Four of these, 120 a year, lift a pile of plastic pallets by the deck of the lowest one. Taking the underside of that deck as zero height and the pallet's edge as zero sideways, each part is carried by a beam whose upright face is 13 mm outside the edge and reaches from 32 to 152 mm up; it enters a side opening 375 wide and 90 high, directly below the deck, and must come out fully when the beam moves 75 mm outward. The pile weighs 2 kN and may rest on only two of the four.

The part is a hook: a toe under the deck and an upright against the beam. I fold it from 8 mm S235, 100 mm wide, which passes the 375 mm opening easily.

The toe reaches 60 mm under the pallet. The beam's 75 mm of travel then draws it 15 mm clear of the edge. The upright stands 5 mm off the pallet and lies flat on the beam, where it is welded over the beam's full height.

If two fingers carry the pile, each takes 1 kN. At the toe's tip, 65 mm from the upright, that is 65 N m / 1,070 mm³ = 61 MPa. A 5 mm plate would see 156 MPa, which leaves little for a shock.

Above the beam the upright leans outward by about 26 degrees. The strip is laser-cut and folded twice, with an inside radius of 10 mm.

The part in CadQuery (millimetres):

```python
"""Pile finger.

Drawn on its side: y runs up, with the underside of the pallet's deck at y = 798. x runs outward, with the pallet's edge at x = -5.
The width runs along z.
"""

import cadquery as cq

Z = cq.Vector(0, 0, 1)
SIDES = (-1, 1)
BEND_RADIUS = 1.25  # inside, in sheet thicknesses
T = 8
LENGTH = 100
LINE = [(-65, 794), (4, 794), (4, 1000), (40, 1075)]  # the middle of the sheet, from corner to corner


def folded_sheet(t, length, line):
    corners = [cq.Vector(*point) for point in line]
    normals = [Z.cross(b - a).normalized() for a, b in zip(corners, corners[1:])]
    mitres = [normals[0], *((a + b) * (1 / (1 + a.dot(b))) for a, b in zip(normals, normals[1:])), normals[-1]]
    faces = {side: [corner + mitre * (side * t / 2) for corner, mitre in zip(corners, mitres)] for side in SIDES}
    outline = [(p.x, p.y) for p in faces[-1] + faces[1][::-1]]
    sheet = cq.Workplane("XY").polyline(outline).close().extrude(length)
    for k, (a, b) in enumerate(zip(normals, normals[1:]), 1):
        for side in SIDES:
            outside = side * a.cross(b).z < 0
            corner = faces[side][k]
            bend = cq.selectors.NearestToPointSelector((corner.x, corner.y, length / 2))
            sheet = sheet.edges(bend).fillet((BEND_RADIUS + outside) * t)
    return sheet


result = folded_sheet(T, LENGTH, LINE)
```
